A robot's battery slides out through an opening in its tail panel, behind a hinged door. This part seals the shut door and keeps the battery from rattling. Datum: middle of the panel's lower edge, z up.

- Opening: y = ±65, z = 4 to 105.
- Slots for the latch cams: centred at y = ±86, z = 84, 18 wide and 30 high. They must be sealed in too.
- Shut door: 3 mm from the panel. It spans y = ±103 up to z = 115; below z = 3 only y = ±69.5.
- On the door's inner face: hinge nuts 8 mm across at y = ±78 and ±92, z = 19; latch nuts 23 mm across at y = ±86, z = 89.
- The battery's handle lies level with the panel's outer face, y = ±55, z = 45 to 61.
- Two hand latches close it; total force under 100 N.
- Splashes from wet paving; 100 a year.

The closing force decides the section. I use soft self-adhesive sponge 4 mm thick, so the 3 mm gap squeezes it by a quarter, and keep the sealing strips only 4 mm wide. The whole frame covers about 3,300 mm²; with a sponge of at most 20 kPa at that squeeze, the door needs under 70 N.

The outline follows the obstacles. Low down it is 139 mm wide and passes inside the hinge nuts. From z = 60 it steps out to 206 mm, so that it runs round the latch nuts and the cam slots as well as the opening.

A 6 mm cross bar at z = 50 to 56 presses on the battery's handle with the same squeeze, so no separate retainer is needed.

The frame is laser-cut in one piece, which leaves no joints to leak and needs no cutting die.

The model, in FreeCAD:

```python
"""Door gasket. A narrow frame of soft sponge round the mouth and the latches, squeezed by a quarter; its cross bar presses on the battery's handle.
Drawn in the robot's coordinates, x forward and z up from the ground: the brief's datum, on the panel's outer face, lies at x = -360, y = 0, z = 123."""

import FreeCAD as App
import Part
from FreeCAD import Vector

X = Vector(1, 0, 0)
SHEET = 2
FLOOR = 123
TAIL = -358
SOCKET_Z = 176
PANEL_X = TAIL - SHEET
DOOR_GAP = 3
DOOR_HALF = 103
DOOR_X = PANEL_X - DOOR_GAP
MOUTH_HALF = 65
MOUTH_TOP = 228
GASKET_W = 4
GASKET_T = 4
TONGUE_HALF = MOUTH_HALF + 0.5 + GASKET_W
LATCH_Z = 212


def both(points):
    """An outline that is symmetric in y, from its left half."""
    return [*points, *flipped(points)[::-1]]


def flipped(points):
    return [(x, -y, z) for x, y, z in points]


def outline(points):
    """A flat face through corners (x, y, z)."""
    corners = [Vector(*p) for p in points]
    return Part.Face(Part.makePolygon(corners + corners[:1]))


def prism(points, by):
    return outline(points).extrude(by)


thick, shoulder, top, waist = X * GASKET_T, LATCH_Z - 29, MOUTH_TOP + 1, TONGUE_HALF - GASKET_W
gasket = prism(both([(DOOR_X, y, z) for y, z in ((TONGUE_HALF, FLOOR), (TONGUE_HALF, shoulder), (DOOR_HALF, shoulder), (DOOR_HALF, top + GASKET_W))]), thick)
gasket = gasket.cut(prism(both([(DOOR_X, waist, z) for z in (FLOOR + GASKET_W, SOCKET_Z - 3)]), thick))
upper = ((waist, SOCKET_Z + 3), (waist, shoulder + GASKET_W), (DOOR_HALF - GASKET_W, shoulder + GASKET_W), (DOOR_HALF - GASKET_W, top))
gasket = gasket.cut(prism(both([(DOOR_X, y, z) for y, z in upper]), thick))

# every corner of the frame and its windows is rounded
gasket = gasket.makeFillet(2, [e for e in gasket.Edges if e.BoundBox.XLength > GASKET_T / 2])

result = gasket
Part.show(result)
```
